The yoke is the magnet body of a spring-closed holding brake in a servo motor. It must carry the coil's flux, house the springs and pass the brake's torque, up to 14 N m, to the motor's housing. Angles are about the shaft, from one common zero, anticlockwise as seen from behind the yoke; the pole face is the datum.

The coil's bobbin is 60.2 mm in the bore, 83 mm outside and 17.2 mm high, and is potted in place. Its leads come forward in a 4 mm sleeving on a 96 mm circle at 102°. Six springs, 7 mm across, push on the armature 0.2 mm in front of the poles and are 18.2 mm long as fitted. Three M4 screws enter from the front by 7.2 mm, on 96 mm at 0°, 120° and 240°. Three more come from the housing by 6.5 mm, at 60°, 180° and 300°. The housing's pilot is 108.2 mm and the shaft is 21.5 mm. Quantity: 10,000 a year.

Soft-magnetic iron powder, pressed and sintered, gives the coil groove, six pockets and lead way in one stroke. Turning and milling them from bar would, with the bore, cut about two fifths of the metal to chips, 10,000 times a year. I make all the hollows 18 mm deep, which keeps the pressing simple and gives the springs their 18.2 mm with the 0.2 mm gap.

The body is 108 mm outside, 42 mm in the bore and 25 mm high. The groove runs from 60 to 84 mm diameter. That leaves an outer pole 12 mm wide, with 2.3 mm of metal on each side of a 7.4 mm spring pocket.

Behind the groove the base is 7 mm thick. Its section at the inner pole is 2π × 30 × 7 = 1,320 mm², close to the pole's own 1,440 mm², so it hardly throttles the flux.

Both faces are ground, because the front one sets the gap. The M4 holes are tapped 8.5 mm deep.

The model, in build123d:

```python
"""Brake yoke. z = 0 is the face of its poles."""

import math
from build123d import *

PITCH = {2: 0.4, 3: 0.5, 4: 0.7, 6: 1}
DRILL_POINT = 140
BRAKE_D, YOKE_ID, YOKE_H, COIL_ID, COIL_D, COIL_ROOM_H = 108, 42, 25, 60, 84, 18
BRAKE_PCD = 96
SPRINGS = 6
POCKET_D = 7.4
YOKE_THREAD = 8.5
BOBBIN_PLAY = 0.5
EXIT_ANGLE = 102
EXIT_W = 5


def slope(length, degrees):
    return length * math.tan(math.radians(degrees))


def polar(radius, degrees):
    return radius * math.cos(math.radians(degrees)), radius * math.sin(math.radians(degrees))


def circle_of(pcd, count, start=0):
    return [polar(pcd / 2, start + k * 360 / count) for k in range(count)]


SPRING_PLACES, SLEEVE_PLACES, YOKE_SCREW_PLACES = circle_of(BRAKE_PCD, SPRINGS, 30), circle_of(BRAKE_PCD, 3), circle_of(BRAKE_PCD, 3, 60)


def half_section(*corners):
    """A profile to revolve about Z, from corners (radius, z) or (radius, z, fillet)."""
    with BuildSketch(Plane.XZ) as section:
        Polygon(*[corner[:2] for corner in corners], align=None)
        for r, z, radius in [corner for corner in corners if len(corner) == 3]:
            fillet(section.vertices().sort_by_distance((r, z))[0], radius)
    return section.sketch


def tap_drill(size, thread):
    """Diameter and full depth of the drill under a blind thread."""
    return size - PITCH[size], thread + 2.5 * PITCH[size]


def tapped_hole(size, thread):
    """A blind tapped hole that goes down from z = 0."""
    d, depth = tap_drill(size, thread)
    with BuildPart() as hole:
        revolve(half_section((0, 0), (size / 2, 0), (size / 2, -thread), (d / 2, -thread), (d / 2, -depth),
                             (0, -depth - slope(d / 2, 90 - DRILL_POINT / 2))), Axis.Z)
    return hole.part


def ring(outside, inside, height):
    with BuildPart() as part:
        with BuildSketch():
            Circle(outside / 2)
            Circle(inside / 2, mode=Mode.SUBTRACT)
        extrude(amount=height)
    return part.part


def exit_slot(inside=COIL_D / 2 - BOBBIN_PLAY):
    """The way of the coil's leads from its groove into the outer pole."""
    with BuildSketch() as slot:
        with PolarLocations(BRAKE_PCD / 2, 1, EXIT_ANGLE):
            Circle(EXIT_W / 2)
            Rectangle(BRAKE_PCD / 2 - inside, EXIT_W, align=(Align.MAX, Align.CENTER))
    return slot.sketch


def yoke_hollows():
    """Coil groove, way for the leads and spring pockets, all of one depth."""
    with BuildSketch() as hollows:
        Circle(COIL_D / 2)
        Circle(COIL_ID / 2, mode=Mode.SUBTRACT)
        add(exit_slot())
        with Locations(SPRING_PLACES):
            Circle(POCKET_D / 2)
    return hollows.sketch


with BuildPart() as yoke:
    add(ring(BRAKE_D, YOKE_ID, YOKE_H))
    extrude(yoke_hollows(), amount=COIL_ROOM_H, dir=(0, 0, 1), mode=Mode.SUBTRACT)
    with Locations([Pos(place) * Rot(180, 0, 0) for place in SLEEVE_PLACES] + [Pos(x, y, YOKE_H) for x, y in YOKE_SCREW_PLACES]):
        add(tapped_hole(4, YOKE_THREAD), mode=Mode.SUBTRACT)

result = yoke.part
```
